Housing of a foam-faced vacuum gripper; 400 a year. Datum: centre of the underside, x along, z up.

- Between end caps at x = ±180, outline 130 x 66. Each has M5 screws at (y, z) = (±32, 57) and (±57, 8), and a pilot 106.8 x 36.3, corners R8, centred at z = 33.75, entering 2.4.
- On top, at x = ±103: plates with M4 screws on 72 x 76, a 48 x 2 O-ring, a 40 x 0.5 screen and a 32 air opening.
- M8 nuts 18 x 14 x 5.5 slide in from the ends: on top at y = ±52, and in both sides at z = 38.
- 65 valve balls of 6 mm: 22 at y = ±45 and 21 at y = 0, pitch 16. They rest with centres at z = 2.24, rise 3 and shut near 9.5 l/min. Shut valves must bleed about 2 l/min.
- Two 5 m6 pins at x = ±172, 8 deep.
- Loads: 60 kPa vacuum inside, 75 kPa on the underside, 350 N to four top nuts.

Slots, chamber and valve rows all run lengthwise, so one extruded section in 6063-T6 forms them and only the ends, top and underside need machining.

- Floor and top are 3.5 mm and the lower sides 4 mm, with an estimated 0.25 mm bow to check on samples.
- Three ridges, reaching 16 mm above the underside, give the valves depth without a thick floor. Each pocket is 6.6 mm, leaving 5.9 mm2 round the ball for the closing flow. A 90 degree seat and a 3.5 mm hole follow, too small for the ball to pass.
- A 2 mm cutter, 1.8 off centre, notches each seat for the bleed.
- Pin holes are drilled 10 deep in the middle ridge, so 6 mm of metal keeps them airtight. The M4 and M5 holes are blind too.
- The top slots have 2.5 mm lips and a 10 mm opening. The side slots are 18.6 wide inside, which centres the nut behind their 13 mm opening.

The model, in FreeCAD:

```python
"""Foam body."""

import math
import FreeCAD as App
import Part
from FreeCAD import Vector

width = 130
height = 66
body_l = 360
corner_r, edge_r, die_r = 4, 1, 0.5
wall, flank, chamber_r = 3.5, 4, 2  # floor, top and slot backs; lower side walls; the chamber's corners
flute_r, flute_z = 0.5, (4, 7.5, 11, 29)
mouth_break = 0.3
drill_point = 118
slot_depth, slot_lip, slot_floor_r = 8.5, 2.5, 1
top_slot_y, top_opening, top_slot_w = 52, 10, 20
side_slot_z, side_opening = 38, 13
side_slot_w = 18.6  # centres the nut behind the wide opening, so that it bears on 1.4 or more of each lip
row_y = 45
ridge_h, ridge_w, ridge_top = 16, 13, 7
ball_d, ball_lift = 6, 3
pocket_d, seat_d, valve_hole = 6.6, 6, 3.5  # the seat is a 90 degree cone
foam_bleed_d, foam_bleed_offset, foam_bleed_depth = 2, 1.8, 8.5  # 0.24 mm2, 2 l/min
cap_screw = 5
cap_screw_core = 4.2
upper_screw, lower_screw = (32, 57), (57, 8)
boss = 5.5  # metal round a screw's centre
cap_screw_tap, cap_screw_drill = 13, 16
pilot_play = 0.1
pilot_r = 8
mouth_cut, mouth_depth = 0.5, 3  # the pilot's seat is milled into the slots' backs, the ridges and the bosses
plate_x = 103
plate_screw_dx, plate_screw_dy = 72, 76
plate_screw = 4
plate_screw_core = 3.3
plate_screw_tap, plate_screw_drill = 8, 10
inlet_d = 32
screen_d = 40
screen_t = 0.5
screen_play = 0.2
seal_bore, seal_cord, seal_groove_w, seal_groove_depth = 48, 2, 2.8, 1.5
foam_pitch, foam_columns = 16, 22
clover_d = 4
pin_d = 5
pin_x = 172
pin_depth = 8
pin_core = 4.8
pin_drill = 10
SIDES = (-1, 1)
UP, DOWN = Vector(0, 0, 1), Vector(0, 0, -1)


def staggered(columns, pitch):
    """Suction points in three rows; the middle row has one less."""
    rows = ((-row_y, columns), (0, columns - 1), (row_y, columns))
    return [((i - (n - 1) / 2) * pitch, y) for y, n in rows for i in range(n)]


def cone_h(d):
    """Height of a drill's point."""
    return d / 2 / math.tan(math.radians(drill_point / 2))


def resting(hole):
    """Height of a ball's centre over the hole that it rests in."""
    return math.sqrt(ball_d**2 - hole**2) / 2


def seat_apex(ball_z):
    """Apex of the 90 degree seat on which a ball shuts after its lift."""
    return ball_z + ball_lift + ball_d / 2 * math.sqrt(2)


def pocket_depth(ball_z, d):
    """Where a pocket's full diameter ends."""
    return seat_apex(ball_z) - seat_d / 2 - cone_h(d - seat_d)


foam_points = staggered(foam_columns, foam_pitch)
foam_ball_z = resting(clover_d)
cap_screws = [(s * y, z) for y, z in (upper_screw, lower_screw) for s in SIDES]
plate_centres = [(s * plate_x, 0) for s in SIDES]
plate_holes = [(sx * plate_screw_dx / 2, sy * plate_screw_dy / 2) for sx in SIDES for sy in SIDES]
plate_screws = [(px + x, y) for px, _ in plate_centres for x, y in plate_holes]
slot_room = slot_depth - slot_lip
top_slot_floor, side_slot_floor = height - slot_depth, width / 2 - slot_depth
chamber_y = side_slot_floor - wall
mouth_w = 2 * (chamber_y + mouth_cut)
mouth_h = upper_screw[1] - boss - ridge_h + 2 * mouth_cut
pilot_z = ridge_h - mouth_cut + mouth_h / 2
pilot_w, pilot_h = mouth_w - 2 * pilot_play, mouth_h - 2 * pilot_play
pin_points = [(s * pin_x, 0) for s in SIDES]
seal_mean_d = seal_bore + seal_cord
recess_d, recess_depth = screen_d + 2 * screen_play, screen_t + screen_play / 2


def symmetric_face(half):
    """A face in the YZ plane from the rounded corners (y, z, radius) of its +y half, listed upwards."""
    corners = half + [(-y, z, r) for y, z, r in reversed(half)]
    points = [Vector(0, y, z) for y, z, _ in corners]
    arcs = []
    for i, (_, _, r) in enumerate(corners):
        p = points[i]
        back = (points[i - 1] - p).normalize()
        ahead = (points[(i + 1) % len(points)] - p).normalize()
        half_angle = back.getAngle(ahead) / 2
        run = r / math.tan(half_angle)
        middle = p + (back + ahead).normalize() * (r / math.sin(half_angle) - r)
        arcs.append((p + back * run, middle, p + ahead * run))
    edges = []
    for i, (start, middle, end) in enumerate(arcs):
        edges.append(Part.LineSegment(arcs[i - 1][2], start).toShape())
        edges.append(Part.Arc(start, middle, end).toShape())
    return Part.Face(Part.Wire(edges))


def chamber():
    """The vacuum chamber's section: it runs round the slots, screw bosses and valve ridges."""
    side, slot_low, ceiling = width / 2 - flank, side_slot_z - side_slot_w / 2 - flank, top_slot_floor - wall
    boss_in, boss_out, boss_low = upper_screw[0] - boss, upper_screw[0] + boss, upper_screw[1] - boss
    shoulder = ridge_h - (ridge_w - ridge_top) / 2
    ledge = lower_screw[1] + boss
    corners = [
        (ridge_top / 2, ridge_h), (ridge_w / 2, shoulder), (ridge_w / 2, wall),
        (row_y - ridge_w / 2, wall), (row_y - ridge_w / 2, shoulder), (row_y - ridge_top / 2, ridge_h),
        (row_y + ridge_top / 2, ridge_h), (row_y + ridge_w / 2 - (ledge - shoulder), ledge),
        (side, ledge), (side, slot_low), (chamber_y, slot_low), (chamber_y, ceiling),
        (boss_out + ceiling - boss_low, ceiling), (boss_out, boss_low),
        (boss_in, boss_low), (boss_in, height - wall),
    ]
    return symmetric_face([(y, z, chamber_r) for y, z in corners])


def t_slot(room_w, opening):
    """The corners of a T-slot's section, standing on its floor, as (across, up, radius)."""
    half = [(opening / 2, slot_depth, die_r), (opening / 2, slot_room, die_r),
            (room_w / 2, slot_room, die_r), (room_w / 2, 0, slot_floor_r)]
    return [(-u, v, r) for u, v, r in half] + half[::-1]


def section():
    """The extrusion's section: one chamber and four T-slots."""
    half = [(width / 2, 0, edge_r)]
    half += [(side_slot_floor + v, side_slot_z + u, r) for u, v, r in t_slot(side_slot_w, side_opening)]
    half += [(width / 2, height, corner_r)]
    half += [(top_slot_y - u, top_slot_floor + v, r) for u, v, r in t_slot(top_slot_w, top_opening)]
    flutes = [Part.Face(Part.Wire(Part.makeCircle(flute_r, Vector(0, s * width / 2, z), Vector(1, 0, 0))))
              for s in SIDES for z in flute_z]
    return symmetric_face(half).cut(flutes + [chamber()]).Faces[0]


def pilot(inset=0):
    """The section of the caps' pilot."""
    w, h, r = pilot_w - 2 * inset, pilot_h - 2 * inset, pilot_r - inset
    return symmetric_face([(w / 2, pilot_z - h / 2, r), (w / 2, pilot_z + h / 2, r)])


def housing():
    """The extrusion with the caps' seats, two inlet positions on top, and the tapped holes."""
    profile, mouth = section(), pilot(-pilot_play)
    bar = profile.translated(Vector(-body_l / 2, 0, 0)).extrude(Vector(body_l, 0, 0))
    for s in SIDES:
        end, inward = s * body_l / 2, Vector(-s, 0, 0)
        bar = bar.cut(mouth.translated(Vector(end, 0, 0)).extrude(inward * mouth_depth))
        for y, z in cap_screws:
            bar = bar.cut(Part.makeCylinder(cap_screw / 2, cap_screw_tap, Vector(end, y, z), inward))
            bar = bar.cut(Part.makeCylinder(cap_screw_core / 2, cap_screw_drill, Vector(end, y, z), inward))
    for x, y in plate_centres:  # inlet and the screen's recess
        top = Vector(x, y, height)
        bar = bar.cut(Part.makeCylinder(inlet_d / 2, wall, top, DOWN))
        bar = bar.cut(Part.makeCylinder(recess_d / 2, recess_depth, top, DOWN))
    for x, y in plate_screws:  # blind, so that they don't leak
        top = Vector(x, y, height)
        bar = bar.cut(Part.makeCylinder(plate_screw / 2, plate_screw_tap, top, DOWN))
        bar = bar.cut(Part.makeCylinder(plate_screw_core / 2, plate_screw_drill, top, DOWN))
    for x, y in plate_centres:  # O-ring grooves
        top = Vector(x, y, height)
        groove = Part.makeCylinder((seal_mean_d + seal_groove_w) / 2, seal_groove_depth, top, DOWN)
        groove = groove.cut(Part.makeCylinder((seal_mean_d - seal_groove_w) / 2, seal_groove_depth, top, DOWN))
        bar = bar.cut(groove)
    return bar


def valve_bore(ball_z, d, mouth):
    """One valve's room: its mouth as (radius, z) points, then a pocket of diameter d, the seat and the hole into the chamber."""
    apex = seat_apex(ball_z)
    points = [(0, 0), *mouth, (d / 2, pocket_depth(ball_z, d)), (seat_d / 2, apex - seat_d / 2),
              (valve_hole / 2, apex - valve_hole / 2), (valve_hole / 2, ridge_h), (0, ridge_h), (0, 0)]
    profile = Part.Face(Part.makePolygon([Vector(r, 0, z) for r, z in points]))
    return profile.revolve(Vector(0, 0, 0), UP, 360)


bar, bore = housing(), valve_bore(foam_ball_z, pocket_d, [(pocket_d / 2 + mouth_break, 0), (pocket_d / 2, mouth_break)])
# the seat's bleed notch
bleed = Part.makeCylinder(foam_bleed_d / 2, foam_bleed_depth, Vector(foam_bleed_offset, 0, foam_bleed_depth), DOWN)
bore = bore.fuse(bleed).removeSplitter()
body = bar.cut([bore.translated(Vector(x, y, 0)) for x, y in foam_points])
for x, y in pin_points:  # blind
    foot = Vector(x, y, 0)
    body = body.cut(Part.makeCylinder(pin_d / 2, pin_depth, foot, UP))
    body = body.cut(Part.makeCylinder(pin_core / 2, pin_drill, foot, UP))
    body = body.cut(Part.makeCone(pin_d / 2 + mouth_break, pin_d / 2, mouth_break, foot, UP))

result = body.removeSplitter()
Part.show(result)
```
